The tilting head of a dividing table needs a body that carries a 127 mm platter and encloses its worm drive against chips and coolant. Measured from the platter's underside and axis, a 74.5 mm worm wheel reaches 23 mm down and its screw heads 25.5 mm, a 62 × 14 mm ball bearing starts 31 mm down, and a 30 mm worm sleeve enters from the right, 46 mm behind and 22 mm down; 25 mm trunnion spigots, 10 mm long, sit 14 mm ahead and 27 mm down, with their rings seated 66 mm to each side. The platter brings 700 N down when flat and lifts the bearing with 900 N when upright, two rim clamps pull 8.3 kN each on M6 screws 70.5 mm out, the front edge swings over a floor 60 mm below the tilt axis, with a rib 3 mm high on it from 51 to 63 mm to the right, nothing may pass 137 mm from that axis, and 1,500 are made a year. On the right a cheek starts 77 mm out; it is rounded to 26 mm about the tilt axis, and its rear edge slopes from there to a point 67 mm behind and 57 mm below that axis.

Everything that turns is located from this body, so its seats must hold their places under load. Grey iron is sand-cast, stress-relieved and then bored. It gives the hollow shape in one piece and makes a good sliding face.

The platter lies on a ring-shaped land, 92 to 124 mm across, with an oil groove at 108 mm. The bearing's seat is bored from below up to a shoulder, which stops the bearing when the upright platter tries to lift.

The sleeve's bore is finished to 30 mm over its first 68 mm and is closed at its inner end. It breaks into the gear room where the worm meets the wheel.

Two raised pads on opposite sides of the land carry the clamps, with M6 threads 12 mm deep. The lower front edge is bevelled by 7 mm and passes the floor with about 4 mm to spare and the rib with just under 3 mm; left square, it would have about 1 mm. An L-shaped pocket below, 25 mm deep, goes round the worm's bore and saves about 0.4 kg.

The model, in build123d:

```python
"""Housing."""

from math import cos, radians, sin, tan
from build123d import *

DRAFT = 1
CAST_R = 3
CAST_EDGE = 1.5
EDGE = 0.5
POINT = tan(radians(20)) / 2  # a 140 degree drill's point, per mm of diameter
PILOT = 0.5  # left in a hole for the boring head
PITCH = {4: 0.7, 5: 0.8, 6: 1, 8: 1.25, 10: 1.5}
RIVET_D = 2.5
RIVET_DEPTH = 6.5
HALF_SPAN = 77
TRUNNION_D = 25
RING_T = 11
TRUNNION_SPIGOT = 10
RING_BOLTS = 37
RING_TAP = 13
RING_DOWEL_D = 5
RING_DOWEL_DEPTH = 8
HALF_W, FRONT, BACK, CORNER, TOP, BOTTOM = 65, -66, 91, 17, -1, -55
TRUNNION_Y, TRUNNION_Z, SEAT_X, SEAT_D = -14, -27, HALF_SPAN - RING_T, 47
LEDGE_W, LEDGE_Z, BOSS_X = 15, 15.5, 88
BOSS_FRONT, BOSS_BOTTOM, BOSS_BEVEL = 26, -42, 10
NOSE_BEVEL = 7  # keeps the lower front edge clear of the cast floor
LAND_D, LAND_BORE, ROOM_D, WHEEL_ROOM = 124, 92, 82, (78, 2.5)
BEARING_D = 62
BEARING_RINGS = (44, 55)
BEARING_TOP = -31
POCKET, POCKET_DEPTH = [(-55, 36), (-28, 36), (-28, 68), (55, 68), (55, 82), (-55, 82)], 25
CLAMP_ANGLES, PAD_R, PAD_SIZE, PAD_Z = (135, -45), 71.5, (13, 28), 2
INDEX_ANGLE, INDEX_R, INDEX_SIZE, INDEX_RIVETS = 30, 72, (9, 16), 9  # the platter's pointer, on the side where the worm sleeve enters
OILER_D = 5
OILER_SEAT = 8
OIL_WAY = 4
OIL_RING_R, OIL_RING_DEPTH, LAND_OIL_ANGLE, LAND_OIL_Z = 54, 1, 117, -7  # groove round the land, and its feed
LOCK_X, LOCK_SUNK, RETAINER_X = 75, (8, 12), 42
HUB_L = 15
GRIP = 0.012
BEARING_SEAT = BEARING_D - GRIP
MODULE = 1
TEETH = 72
WHEEL_T = 8
WORM_D = 20
WORM_L = 28
PITCH_R = MODULE * TEETH / 2
WORM_Y, WORM_Z = PITCH_R + WORM_D / 2, -HUB_L - WHEEL_T / 2
WORM_OD = WORM_D + 2 * MODULE
SLEEVE_D = 30
ECCENTRIC = 3
SLEEVE_START = 23
OIL_HOLE = 3
CLAMP_SCREW_R = 70.5
CLAMP_TAP = 12
UP, DOWN = (Align.CENTER, Align.CENTER, Align.MIN), (Align.CENTER, Align.CENTER, Align.MAX)


def polar(r, angle, z=0):
    return Vector(r * cos(radians(angle)), r * sin(radians(angle)), z)


def drill_depth(size, tapped):
    return tapped + 4 * PITCH[size]


def turned(*corners):
    """A body of revolution about Z from (diameter, z) corners; a third number chamfers the corner."""
    with BuildPart() as body:
        with BuildSketch(Plane.XZ) as section:
            Polygon(*[(c[0] / 2, c[1]) for c in corners], align=None)
            for d, z, size in (c for c in corners if len(c) == 3):
                chamfer(section.vertices().sort_by_distance((d / 2, z))[0], size)
        revolve(axis=Axis.Z)
    return body.part


def drilled(d, depth):
    """A blind hole with its drill point, from z = 0 down."""
    return turned((0, 0), (d, 0), (d, -depth), (0, -depth - POINT * d))


def tapped(size, depth):
    """A blind thread over its tap drill, from z = 0 down."""
    core, deep = size - PITCH[size], drill_depth(size, depth)
    return turned((0, 0), (size, 0), (size, -depth), (core, -depth), (core, -deep), (0, -deep - POINT * core))


def bored(d, depth, beyond):
    """A chamfered seat from z = 0 down, in a flat-bottomed pilot hole that goes on beyond it."""
    return turned((0, 0), (d + 2 * EDGE, 0), (d, -EDGE), (d, -depth), (d - PILOT, -depth), (d - PILOT, -depth - beyond), (0, -depth - beyond))


def vee_ring(d, z, depth):
    """A round groove in the face at z."""
    return turned((d - 2 * depth, z), (d, z - depth), (d + 2 * depth, z))


def level_faces(part, z):
    return part.faces().filter_by(Plane.XY).filter_by_position(Axis.Z, z - 0.01, z + 0.01)


RING_HOLES, RING_DOWEL = PolarLocations(RING_BOLTS / 2, 4).locations, Pos(polar(RING_BOLTS / 2, 45))
SLEEVE_Z, SLEEVE_SEAT, WORM_ROOM = WORM_Z - ECCENTRIC, BOSS_X - SLEEVE_START + 3, SLEEVE_START + WORM_L / 2
SEATS = [Plane((side * SEAT_X, TRUNNION_Y, TRUNNION_Z), x_dir=(0, 1, 1), z_dir=(side, 0, 0)).location for side in (-1, 1)]
INDEX_HOLES = [Pos(INDEX_R, side * INDEX_RIVETS / 2) for side in (-1, 1)]
INDEX_RIVET_PLACES = [Rot(0, 0, INDEX_ANGLE) * p for p in INDEX_HOLES]
LAND_FEED = polar(OIL_RING_R, LAND_OIL_ANGLE)
LOCK_HOLE, MESH_OILER, LAND_OILER = (Pos(x, BACK, z) * Rot(-90, 0, 0) for x, z in ((LOCK_X, SLEEVE_Z), (0, WORM_Z), (LAND_FEED.X, LAND_OIL_Z)))
OIL_WAYS = ((MESH_OILER, BACK - WORM_Y - WORM_OD / 2), (LAND_OILER, BACK - LAND_FEED.Y + OIL_HOLE / 2))  # mouth, depth


def drafted_block(corners, top, bottom):
    """A block that narrows both ways from the parting, which lies at the trunnions' height."""
    with BuildPart() as block:
        with BuildSketch(Plane.XY.offset(TRUNNION_Z)) as plan:
            Polygon(*corners, align=None)
            fillet(plan.vertices(), CAST_R)
        for z in (top, bottom):
            extrude(plan.sketch, abs(z - TRUNNION_Z), dir=(0, 0, z - TRUNNION_Z), taper=DRAFT)
    return block.part


def worm_boss():
    """Its end is cast long, and its lower front edge is bevelled to clear the right-hand cheek."""
    inner, outer = HALF_W - 2 * CAST_R, BOSS_X + CAST_R + EDGE
    with BuildPart() as boss:
        add(drafted_block([(inner, BOSS_FRONT), (outer, BOSS_FRONT), (outer, BACK), (inner, BACK)], TOP, BOSS_BOTTOM))
        fillet(boss.faces().sort_by(Axis.Z)[-1].edges(), CAST_EDGE)
        split(bisect_by=Plane((0, BOSS_FRONT + BOSS_BEVEL, BOSS_BOTTOM), z_dir=(0, 1, 1)))
    return boss.part


def pocket_floor():
    with BuildSketch() as floor:
        Polygon(*POCKET, align=None)
        fillet(floor.vertices(), 2 * CAST_R)
    return floor.sketch


def housing_casting(stock=0):
    """The housing before any hole is made, with stock on the faces to be cut."""
    right = [(HALF_W - CORNER, FRONT), (HALF_W, FRONT + CORNER), (HALF_W, BACK)]
    ledge_root = (BACK - LEDGE_W - 0.5, TOP)
    with BuildPart() as casting:
        add(drafted_block(right + [(-x, y) for x, y in reversed(right)], LEDGE_Z, BOTTOM + EDGE))
        extrude(casting.faces().sort_by(Axis.Z)[0], EDGE + stock, taper=DRAFT if stock else 45)  # the stock, or the underside's chamfer
        with BuildSketch(Plane.YZ) as step:
            Polygon((FRONT, TOP), ledge_root, (BACK - LEDGE_W, LEDGE_Z), (FRONT, LEDGE_Z), align=None)
            fillet(step.vertices().sort_by_distance(ledge_root)[0], CAST_R)
        extrude(amount=HALF_W, both=True, mode=Mode.SUBTRACT)
        root = casting.faces().filter_by(GeomType.CYLINDER).sort_by_distance((0, *ledge_root))[0].edges().filter_by(Axis.X)
        fillet([e for e in casting.edges() if e.bounding_box().min.Z > TOP - EDGE and e not in root], CAST_EDGE)
        split(bisect_by=Plane((0, FRONT + NOSE_BEVEL, BOTTOM), z_dir=(0, 1, 1)))
        add(worm_boss())
        with Locations(*SEATS), Locations((0, 0, stock)):
            Cylinder(SEAT_D / 2, CAST_R + stock, align=DOWN)
        with BuildSketch(Plane.XY.offset(TOP)):
            Circle(LAND_D / 2)
            Circle(LAND_BORE / 2, mode=Mode.SUBTRACT)
            with PolarLocations(INDEX_R, 1, INDEX_ANGLE):
                RectangleRounded(*INDEX_SIZE, 2)
        extrude(amount=stock - TOP, taper=DRAFT)
        with BuildSketch(Plane.XY.offset(TOP)), PolarLocations(PAD_R, 2, CLAMP_ANGLES[0]):
            RectangleRounded(*PAD_SIZE, CAST_R + 1)
        extrude(amount=PAD_Z + stock - TOP, taper=DRAFT)
        add(turned((0, TOP), (ROOM_D, TOP), (ROOM_D - 2, TRUNNION_Z + WHEEL_ROOM[1], 2), (0, TRUNNION_Z + WHEEL_ROOM[1])), mode=Mode.SUBTRACT)
        with BuildSketch(Plane.XY.offset(BOTTOM + POCKET_DEPTH)):
            add(pocket_floor())
        extrude(amount=POCKET_DEPTH + stock, dir=(0, 0, -1), taper=-2 * DRAFT, mode=Mode.SUBTRACT)
        fillet(casting.edges(Select.LAST).group_by(Axis.Z)[-1], 2)
    return casting.part


with BuildPart() as housing:
    add(housing_casting())
    split(bisect_by=Plane.YZ.offset(BOSS_X), keep=Keep.BOTTOM)
    chamfer(housing.faces().sort_by(Axis.X)[-1].edges() + level_faces(housing, PAD_Z).edges(), EDGE)
    with BuildSketch(Plane.XY.offset(BOTTOM)):  # chamfer round the pocket
        offset(pocket_floor(), POCKET_DEPTH * tan(radians(2 * DRAFT)) + EDGE)
    extrude(amount=2 * EDGE, taper=45, mode=Mode.SUBTRACT)
    CounterBoreHole(BEARING_RINGS[1] / 2, WHEEL_ROOM[0] / 2, -TRUNNION_Z, -BOTTOM)
    add(turned((0, BEARING_TOP), (BEARING_SEAT, BEARING_TOP), (BEARING_SEAT, BOTTOM + 1), (BEARING_SEAT + 2, BOTTOM), (0, BOTTOM)), mode=Mode.SUBTRACT)
    add(vee_ring(2 * OIL_RING_R, 0, OIL_RING_DEPTH), mode=Mode.SUBTRACT)
    with Locations(LAND_FEED):
        add(drilled(OIL_HOLE, -LAND_OIL_Z), mode=Mode.SUBTRACT)
    for mouth, depth in OIL_WAYS:
        with Locations(mouth):
            add([drilled(OIL_WAY, depth), drilled(OILER_D, OILER_SEAT)], mode=Mode.SUBTRACT)
    with Locations(Plane.YZ.offset(BOSS_X)), Locations((WORM_Y, SLEEVE_Z)):
        add(bored(SLEEVE_D, SLEEVE_SEAT, WORM_ROOM), mode=Mode.SUBTRACT)
    with Locations(*SEATS):
        add(bored(TRUNNION_D, TRUNNION_SPIGOT + 1, 1), mode=Mode.SUBTRACT)
        with Locations(*RING_HOLES):
            add(tapped(5, RING_TAP), mode=Mode.SUBTRACT)
        with Locations(RING_DOWEL):
            add(drilled(RING_DOWEL_D, RING_DOWEL_DEPTH), mode=Mode.SUBTRACT)
    with Locations(*[polar(CLAMP_SCREW_R, a, PAD_Z) for a in CLAMP_ANGLES]):
        add(tapped(6, CLAMP_TAP), mode=Mode.SUBTRACT)
    with Locations(*INDEX_RIVET_PLACES):
        add(drilled(RIVET_D, RIVET_DEPTH), mode=Mode.SUBTRACT)
    with Locations((LOCK_X, WORM_Y, SLEEVE_Z)):
        Cylinder(OILER_D / 2, -SLEEVE_Z, align=UP, mode=Mode.SUBTRACT)
    with Locations(LOCK_HOLE):
        add([drilled(6, BACK - WORM_Y), drilled(*LOCK_SUNK)], mode=Mode.SUBTRACT)
    with Locations((RETAINER_X, WORM_Y, SLEEVE_Z)):
        Cylinder(6 / 2, SLEEVE_Z - BOTTOM, align=DOWN, mode=Mode.SUBTRACT)

result = housing.part
```
